Above a vacuum chamber, a hand-turned screw lifts the wafer stage. This part ties the tops of the two guide posts together and holds the screw's bearing. Positions are from the stage's axis, heights from the part's underside.

- Posts: 72 mm to either side of the axis. Each ends in a flat seat 25 mm across, with an M10 screw from above.
- Bearing: 10 x 30 x 14 mm, 72 mm from the axis, square to the line of the posts. Its lower face is at 4 mm. A cap 56 mm wide covers the upper 6 mm, with three M4 screws on a 42 mm circle.
- Load: 450 N downward through the bearing.
- Heater plug: on the axis, 19 mm across, its cable leaving sideways, away from the bearing, and running off below the plate. It rises to 7 mm, travels 25 mm, and must come off its socket upward, then go down past the plate with its cable.
- A motor ends 3 mm below the underside.
- A nitrogen line 60 mm across rises past the plate, 152 mm from the axis and, seen from above, 40° clockwise from the bearing.
- In air; baked at 150 °C.
- Ten a year.

This is a flat part with holes, so it is laser-cut from 12 mm plate, and only the bearing's seat and the small holes go on the mill. It lies outside the vacuum, so aluminium will do.

The thickness comes from the bearing. A seat 8 mm deep leaves a 4 mm floor, whose 25 mm hole passes the screw and supports the outer ring's edge. The seat is bored 0.01 mm under size. In a bake aluminium grows away from the steel ring by about 11 × 10⁻⁶ × 30 × 130 = 0.04 mm, so the cap on its three M4 holes has to hold the ring then.

The load hangs 72 mm outside the posts: 450 N × 72 mm = 32 N m. Across the line of the posts about 170 mm of plate is left between the openings, so the mean bending stress is 32,400 / (170 × 12² / 6) = 8 MPa, with more beside the posts.

A slot 30 mm wide and 70 mm long starts round the axis and runs away from the bearing. The plug rises into it, is drawn up through it, and goes down again through its outer end, which frees the cable. The outline is 175 x 200 mm, turned 25° against the posts and the bearing, which keeps its edge 10 mm from the nitrogen line.

The model, in OpenSCAD:

```openscad
// Bridge plate.

$fn = 96;

SEAT = 0.01;  // interference of the bearing's outer ring in its seat, K7
GUIDE_R = 72;
BRIDGE_T = 12;
BRIDGE_L = 175;
BRIDGE_W = 200;
BRIDGE_TURN = 25;
PLUG_SLOT = 40;
eps = 0.01;

function polar(r, angle) = [r * cos(angle), r * sin(angle)];

function circle_of(r, n, first = 0) = [for (k = [0 : n - 1]) polar(r, first + k * 360 / n)];

GUIDES = circle_of(GUIDE_R, 2, 90);
LIFT_SCREW = [[-GUIDE_R, 0]];
BEARING_D = 30;
BEARING_EYE = 25;
BEARING_SUNK = 8;  // the rest of it stands in its cap
COVER_HOLES = circle_of(21, 3);
PLUG_WAY = 30;
BRIDGE_HOLE = 10.5;

// Feature: a cylinder from z0 to z1 at each [x, y].
module boss(d, z0, z1, at = [[0, 0]]) {
    for (p = at)
        translate([p[0], p[1], z0])
            cylinder(d = d, h = z1 - z0);
}

// Feature: a rectangle with round corners, extruded from z0 to z1.
module pad(length, width, radius, z0, z1, at = [0, 0]) {
    translate([at[0], at[1], z0])
        linear_extrude(z1 - z0)
            offset(r = radius)
                square([length - 2 * radius, width - 2 * radius], center = true);
}

module bridge_plate() {
    difference() {
        pad(BRIDGE_L, BRIDGE_W, 5, 0, BRIDGE_T, [-19, 0]);
        rotate([0, 0, BRIDGE_TURN]) {
            boss(BRIDGE_HOLE, -eps, BRIDGE_T + eps, GUIDES);
            boss(4, -eps, BRIDGE_T + eps, [for (p = COVER_HOLES) [p[0] - GUIDE_R, p[1]]]);
            boss(BEARING_EYE, -eps, BRIDGE_T + eps, LIFT_SCREW);
            boss(BEARING_D - SEAT, BRIDGE_T - BEARING_SUNK, BRIDGE_T + eps, LIFT_SCREW);
            // the heater's plug comes up through this slot's outer end, and goes down on its socket, on the axis
            hull()
                boss(PLUG_WAY, -eps, BRIDGE_T + eps, [[0, 0], [PLUG_SLOT, 0]]);
        }
    }
}

bridge_plate();
```
